A robot's encoders keep their count from two battery cells, through a small circuit board. Cells and board must come out together with the rear panel. This part carries them behind it.

Positions: distance inward from the panel's inner face, and Y from the middle.

- Panel: two M3 screws at Y = ±25, 12 mm above the surface that carries the cells.
- Cell holders: each 76 mm long across Y and 16.5 mm wide, with M3 screws at Y = ±33; one pair at 18 mm, one at 35 mm. They are changed from above, with no access below.
- Board: 40 x 56 mm on press-in standoffs for 4.2 mm holes, at 50 and 80 mm, Y = ±23.
- Everything passes an opening 88 mm wide, and may reach 95 mm inward.
- A socket lies 7 mm below the carrying surface.
- Load: under 100 g. Indoors, 1,200 a year.

The load is tiny, so threads and room decide this part. An angle bent from 3 mm DC01 carries everything: a flat tray and a short upright against the panel.

The cell holders' screws have no access from below, so they need threads in the sheet. Three millimetres gives M3 six pitches. It also leaves 4 mm above the socket underneath.

The tray is 78 mm wide. That supports the 76 mm holders and passes the 88 mm opening with 5 mm on each side. It reaches 87 mm inward from the panel, just past the board's edge. The two holders lie side by side near the panel and the board lies behind them, so each cell can be lifted out by itself.

The upright is 21 mm high with two 3.4 mm holes. Outline and bend are simple enough for laser and press brake. The tray's holes are then drilled and the holders' tapped, and the piece is zinc plated.

CAD program (OpenSCAD, mm):

```openscad
// Battery tray. The panel's inner face is at x = 3, inward is -x, and the surface that carries the cells is at z = 3.

$fn = 96;

eps = 0.5;
clearance = 3.4;  // M3 screw
battery_thread = 3;  // M3
standoff_hole = 4.2;
board_at = [-62, 0];
board_holes = [for (x = [-23, 23], y = [-15, 15]) [x, y]];
battery_at = [[-32, 90], [-15, -90]];  // x, turn
battery_holes = [[-33, 0], [33, 0]];
tray = [84, 78, 21];  // foot, width, height
tray_screws = [[-25, 15], [25, 15]];  // y, z
angle_thickness = 3;

function arc(centre, r, start, end, steps = $fn / 4) =
    [for (i = [0 : steps]) let (a = start + (end - start) * i / steps)
        centre + r * [cos(a), sin(a)]];

module rod(d, z0, z1) {
    translate([0, 0, z0])
        cylinder(d = d, h = z1 - z0);
}

module angle_bracket(foot, width, height) {
    t = angle_thickness;
    bend = [-t, 2 * t];
    rotate([90, 0, 0])
        linear_extrude(width, center = true)
            polygon(concat(
                [[-foot, 0]],
                arc(bend, 2 * t, -90, 0),
                [[t, height], [0, height]],
                arc(bend, t, 0, -90),
                [[-foot, t]]
            ));
}

difference() {
    angle_bracket(tray[0], tray[1], tray[2]);

    // tray screws
    for (p = tray_screws)
        translate([0, p[0], p[1]])
            rotate([0, -90, 0])
                rod(clearance, -angle_thickness - eps, eps);

    // battery screws
    for (at = battery_at, p = battery_holes)
        translate([at[0], 0, 0])
            rotate([0, 0, at[1]])
                translate(p)
                    rod(battery_thread, -eps, angle_thickness + eps);

    // standoffs
    translate(board_at)
        rotate([0, 0, 90])
            for (p = board_holes)
                translate(p)
                    rod(standoff_hole, -eps, angle_thickness + eps);
}
```
